- Weather cover for a drone's electronics; it lifts off upward for service. 60 a year, with little money for tooling.
- Datum: centre of the four rotors, at ground level; x to the right as seen from the front, y to the rear.
- Deck to cover: x ±177 (±185 beside the batteries), y −339 to 189, underside at 398 mm.
- Six brackets, 16 mm tall, meet the inside wall from 401 mm up. They are bonded to it and screwed to the deck from below.
- Arm tubes, 56 mm wide, leave along the diagonals between 401 and 441 mm, on tongues of the deck that reach down to 398 mm.
- Battery heads reach in to x ±157 within y ±70; their holders and guides span y ±91. Battery bodies begin at x ±192.
- Electronics in the middle rise to 524 mm.
- Antenna, 80 mm across: level seat at y −220, 524 mm high; three 2.9 mm screws on a 27 mm radius and a 10 mm hole for its lead.
- Stop button, 16 mm, in the tail at 476 mm.
- Roof bays, each side, corners (78, −99), (110, −99), (125, −56), (126, 67), (78, 97).
- Separate parts, bonded in, close the roof bays from below and each side behind the battery head.

A cover about 543 × 383 mm for 60 aircraft a year suits vacuum forming: one raised tool and a trimming router. ASA stands sun and rain without paint.

The wall is drawn at an even 2 mm. Over the tool the sheet stretches to about twice the area of the cover's foot (0.34 m² against 0.16 m²), so it must start at about 4 mm to average 2 mm, and the sides come out thinner than the roof. Flat facets meeting at angles stiffen it without ribs, which forming can't make. The sides have 1.5° of draft so that the sheet leaves the tool, and the main edges are rounded to 6 mm.

The openings for arms and batteries run down to the foot: four notches for the arm tubes, ending 0.8 mm above them, and two wide openings for the battery heads. The canopy can therefore lift straight off with the arms in place.

The nose has a round ridge that ends in a level seat for the antenna, since its seal needs a flat face. The roof is level at 555 mm round the two bays, with a spine that rises between and behind them. The window corners are rounded, so the router cuts them in one pass and they start no cracks. Square top corners in the arm tubes' notches could start cracks too, so the disc that cuts these has its upper edge rounded to 3 mm. The rounded corners still clear the tubes' own 1.5 mm corners by 0.5 mm.

CAD program (build123d, mm):

```python
"""Canopy."""

import functools
import math
from build123d import *

ARM_Z = 421  # the arms' axes above the floor
CLEAR = {2.5: 2.9, 3: 3.4, 4: 4.5, 5: 5.5, 6: 6.6}  # clearance holes


def polar(r, angle):
    return r * math.cos(math.radians(angle)), r * math.sin(math.radians(angle))


STUB_H = 40
DECK_HIGH = ARM_Z + STUB_H / 2
BUTTON_Z = 476
BUTTON_D = 16
SKIN, DRAFT, CANOPY_FOOT, CANOPY_TOP = 2, 1.5, 394, 555
CANOPY_PLAN = [(47, -347), (106, -196), (191.5, -110.5), (191.5, 110.5), (106, 196)]
FACET_CORNERS = dict(
    chin=(60, -360, 390), cheek=(116, -202, 390), wing_foot=(204, -116, 390), flank_foot=(204, 116, 390), tail_foot=(112, 208, 390),
    nose=(47, -347, 457), shoulder=(105, -194, 505), wing=(191, -109, 497), flank=(191, 109, 497), tail=(105, 195, 500),
    beak=(25, -297, 496), snout=(27, -245, 524), brow=(98, -179, 524), eave=(143, -78, 541), rear_eave=(143, 78, 541),
    rim_front=(114, -103, CANOPY_TOP), rim_side=(130, -57, CANOPY_TOP), rim_rear=(131, 71, CANOPY_TOP), notch=(78, 104, CANOPY_TOP), nape=(72, 122, CANOPY_TOP), crest=(76, 143, 572))
SIDE_FACETS = ["chin cheek shoulder nose", "cheek wing_foot wing shoulder", "wing_foot flank_foot flank wing", "flank_foot tail_foot tail flank", "nose shoulder beak",
               "beak shoulder brow", "beak brow snout", "brow shoulder eave", "brow eave rim_front", "rim_front eave rim_side", "shoulder wing eave", "eave wing flank rear_eave",
               "rim_side eave rear_eave rim_rear", "rim_rear rear_eave crest", "crest rear_eave flank", "crest flank tail", "rim_rear crest notch", "notch crest nape"]
CROSS_FACETS = ["chin nose", "nose beak", "beak snout", "snout brow", "brow rim_front", "rim_front rim_side rim_rear notch nape", "nape crest", "crest tail", "tail tail_foot", "tail_foot flank_foot wing_foot cheek chin"]
BLEND, BLENDED = 6, ["crest", "crest rim_rear", "rim_rear rim_side", "rim_side rim_front", "nose", "nose shoulder", "shoulder wing", "tail crest", "crest notch"]  # edges, by their corners
RIDGE = [(-236, 524, 25), (-286, 496, 24), (-338, 459, 5)]  # the round ridge of the nose: y, z, radius
RIDGE_IN = [(-0.7, -1), (-0.3, -0.75), (-0.1, -0.5)]  # how its circles move inside the wall, over the wall's thickness
STEP = [(553, 76, 14), (561, 72, 34)]  # the raised rear of the spine: z, half width, front
ROOF_WINDOW = [(78, -99), (110, -99), (125, -56), (126, 67), (78, 97)]
SIDE_WINDOW = [(148, 60), (174, 93)]
WINDOW_CORNERS = (3.2, 6.5)
NOTCH_CUTTER, NOTCH_AT, NOTCH_SHIFT, NOTCH_TOP = 63, 229, 3.8, DECK_HIGH + 0.8  # the arm tubes' notches are left by a disc cutter
NOTCH_EDGE = 3  # radius of the disc's upper edge, so that the notches' top corners start no cracks
PUCK_AT = (0, -220, 524)
PUCK_SEAL = 27
PUCK_LEAD = 10
PUCK_SCREWS = [polar(PUCK_SEAL, a) for a in (30, 150, 270)]
SUB, ADD, KEEP = Mode.SUBTRACT, Mode.ADD, Mode.INTERSECT
UP = (0, 0, 1)


def rod(d, at, way, length, mode=ADD):
    """A cylinder that starts at a point."""
    with Locations(Plane(at, z_dir=way)):
        Cylinder(d / 2, length, align=(Align.CENTER, Align.CENTER, Align.MIN), mode=mode)


def holes(d, points, z0, z1):
    for x, y in points:
        rod(d, (x, y, min(z0, z1)), UP, abs(z1 - z0), SUB)


def outline(points, plane=Plane.XY, radius=0):
    with BuildSketch(plane) as sketch:
        with BuildLine():
            Polyline(*points, close=True)
        make_face()
        if radius:
            fillet(sketch.vertices(), radius)
    return sketch.sketch


def both_sides(half):
    return half + [(-x, y) for x, y in reversed(half)]


def shifted(points, by):
    return [(x + by[0], y + by[1]) for x, y in points]


def faceted(wall):
    """The solid under the canopy's facets, those of the roof moved in by wall."""
    points = {(name, s): Vector(s * x, y, z) for name, (x, y, z) in FACET_CORNERS.items() for s in (1, -1)}
    facets = [[(name, s) for name in f.split()[:1] + f.split()[1:][::s]] for f in SIDE_FACETS for s in (1, -1)]
    facets += [[(name, s) for s in (1, -1) for name in f.split()[::s]] for f in CROSS_FACETS]

    def normal(facet):
        return sum((points[a].cross(points[b]) for a, b in zip(facet, facet[1:] + facet[:1])), Vector()).normalized()

    if wall:
        moves = {}
        for key, point in points.items():
            roofs, move = [normal(f) for f in facets if key in f and normal(f).Z > 0.3], Vector()
            for _ in range(40 if roofs else 0):
                move -= sum((n * (n.dot(move) + wall) for n in roofs), Vector()) / len(roofs)
            level = point.Z in (CANOPY_TOP, PUCK_AT[2])
            moves[key] = Vector(move.X, move.Y, -wall if level else move.Z)
        points = {key: point + moves[key] for key, point in points.items()}
    faces = []
    for f in facets:
        flat = all(abs(normal(f).dot(points[key] - points[f[0]])) < 1e-7 for key in f)
        faces += [Face(Wire.make_polygon([points[key] for key in part])) for part in ([f] if flat else [[f[0], a, b] for a, b in zip(f[1:], f[2:])])]
    return Solid(Shell(faces))


def corners_of(edge):
    """The names of the facet corners at which an edge of the canopy ends."""
    return {min(FACET_CORNERS, key=lambda name: math.dist(FACET_CORNERS[name], (abs(end.X), end.Y, end.Z))) for end in edge.vertices()}


@functools.cache
def canopy_body(wall=0):
    """The canopy's outer shape, or with wall the room inside it."""
    with BuildSketch(Plane.XY.offset(CANOPY_FOOT - 1.5 * wall)) as plan:
        add(outline(both_sides(CANOPY_PLAN)))
        fillet(plan.vertices().group_by(Axis.Y)[0], 16)
        fillet(plan.vertices().filter_by(lambda v: abs(v.X) > 100), 8)
        if wall:
            offset(amount=-wall)
    with BuildPart() as body:
        add(faceted(wall))
        extrude(plan.sketch, 180, dir=UP, taper=DRAFT, mode=KEEP)
        fillet([e for e in body.edges() if e.length > 5 and corners_of(e) in [set(names.split()) for names in BLENDED]], BLEND - wall)
        loft([Face(Wire.make_circle(r - wall, Plane((0, y + dy * wall, z + dz * wall)))) for (y, z, r), (dy, dz) in zip(RIDGE, RIDGE_IN)], ruled=True)
        with BuildPart() as step:
            loft([outline(both_sides([(half - 0.6 * wall, front + wall / 5), (half - 0.6 * wall - 4, 140)]), Plane.XY.offset(z - wall)) for z, half, front in STEP], ruled=True)
            fillet([e for e in step.edges() if e.center().Y < 139 and e.center().Z > STEP[0][0] + 1 - wall], BLEND - wall)
    return body.part


TAIL_IN = Vector(0, -math.cos(math.radians(DRAFT)), -math.sin(math.radians(DRAFT)))
BUTTON_AT = Vector(0, CANOPY_PLAN[-1][1] - (BUTTON_Z - CANOPY_FOOT + 1.5 * SKIN) * math.tan(math.radians(DRAFT)) - SKIN, BUTTON_Z) - TAIL_IN * (SKIN + 0.08)


def side_window():
    return SIDE_WINDOW + [(230, SIDE_WINDOW[1][1]), (230, -SIDE_WINDOW[1][1])] + [(x, -y) for x, y in reversed(SIDE_WINDOW)]


with BuildPart() as canopy:
    add(canopy_body())
    add(canopy_body(SKIN), mode=SUB)
    for s in (1, -1):
        extrude(outline([(s * x, y) for x, y in ROOF_WINDOW], Plane.XY.offset(CANOPY_TOP - SKIN - 2), WINDOW_CORNERS[0]), 20, dir=UP, mode=SUB)
        extrude(outline([(s * x, y) for x, y in side_window()], Plane.XY.offset(CANOPY_FOOT), WINDOW_CORNERS[1]), CANOPY_TOP - CANOPY_FOOT, dir=UP, mode=SUB)
    with BuildPart(mode=Mode.PRIVATE) as notch:
        with BuildSketch(Plane.XY.offset(CANOPY_FOOT)):
            SlotCenterToCenter(2 * NOTCH_SHIFT, NOTCH_CUTTER, rotation=90)
        extrude(amount=NOTCH_TOP - CANOPY_FOOT)
        fillet(notch.edges().group_by(Axis.Z)[-1], NOTCH_EDGE)
    with PolarLocations(NOTCH_AT, 4, start_angle=45):
        add(notch.part, mode=SUB)
    holes(CLEAR[3], shifted(PUCK_SCREWS, PUCK_AT), PUCK_AT[2] - 5, PUCK_AT[2])
    holes(PUCK_LEAD, [PUCK_AT[:2]], PUCK_AT[2] - 5, PUCK_AT[2])
    rod(BUTTON_D + 0.5, BUTTON_AT - TAIL_IN, TAIL_IN, 3 * SKIN, SUB)

result = canopy.part
```
